Short arms carry the sides of a rail cart's deck, which overhang the wheel beams.

- Each arm runs from the wheel beam's outer face to the side web's inner face, 501 mm away, and is welded to both.
- It fills the 250 mm between the deck's underside and the side web's lower edge, and the deck is welded to it. The side web's 12 mm flange runs below, under the arm's outer 94 mm.
- The side may carry 7.5 t, spread over four arms: 18.4 kN each, acting 507 mm from the wheel beam.
- Inside the wheel beam a plate carries the arm's bending on to a cross member of the same depth.
- No cables or pipes pass through.
- The shop cuts and welds plate and stock sections. It needs 400 arms a year, so work on each should be slight.
- Indoor use, painted with the frame.

At 400 a year, the best arm is one that needs a single operation. Rolled channel of 250 × 90 in S235 already has the full depth, so it is sawn square to 501 mm and goes straight to welding. It is drawn with 12 mm walls throughout; the stock section has a 9 mm web and 13 mm flanges, and about the same modulus. An arm built up from plates would need three cuts and two long seams for the same section.

The root carries 18.4 kN × 507 mm = 9.3 kN m. The channel's modulus is about 337 cm³, which gives 28 MPa before the deck above adds anything. Strength is ample; the 250 mm depth follows from the frame, and it keeps the overhang stiff.

The 90 mm flanges give the deck a broad line of support and room for a weld along each edge. With no holes and square ends, either end can go to the wheel beam.

The part in CadQuery (millimetres):

```python
"""Outrigger. z runs along the arm from its middle, x is upright from mid-depth, and the channel's back lies on y = 0; one wall thickness and no root radii."""

import cadquery as cq

GAUGE = 1435
RAIL_HEAD = 51
TRACK_X = (GAUGE + RAIL_HEAD) / 2
PLATE = 12
BEAM_H = 250
PAD_PITCH, PADS_A_SIDE = 560, 6
PAD_LINES = [(i - (PADS_A_SIDE - 1) / 2) * PAD_PITCH for i in range(PADS_A_SIDE)]
RIM = PAD_LINES[-1]  # the rim's webs stand under the pads' middles
WHEEL_BEAM_W = 300
BEAM_OUTER = TRACK_X + WHEEL_BEAM_W / 2
CHANNEL_W = 90  # rolled channel under each inner pad line
OUTRIGGER_L = RIM - PLATE / 2 - BEAM_OUTER
length = OUTRIGGER_L

beam = (
    cq.Workplane("XY")
    .box(BEAM_H, CHANNEL_W, length, centered=(True, False, True))
    .cut(
        cq.Workplane("XY", origin=(0, PLATE, 0))
        .box(BEAM_H - 2 * PLATE, CHANNEL_W, length, centered=(True, False, True))
    )
)

result = beam
```
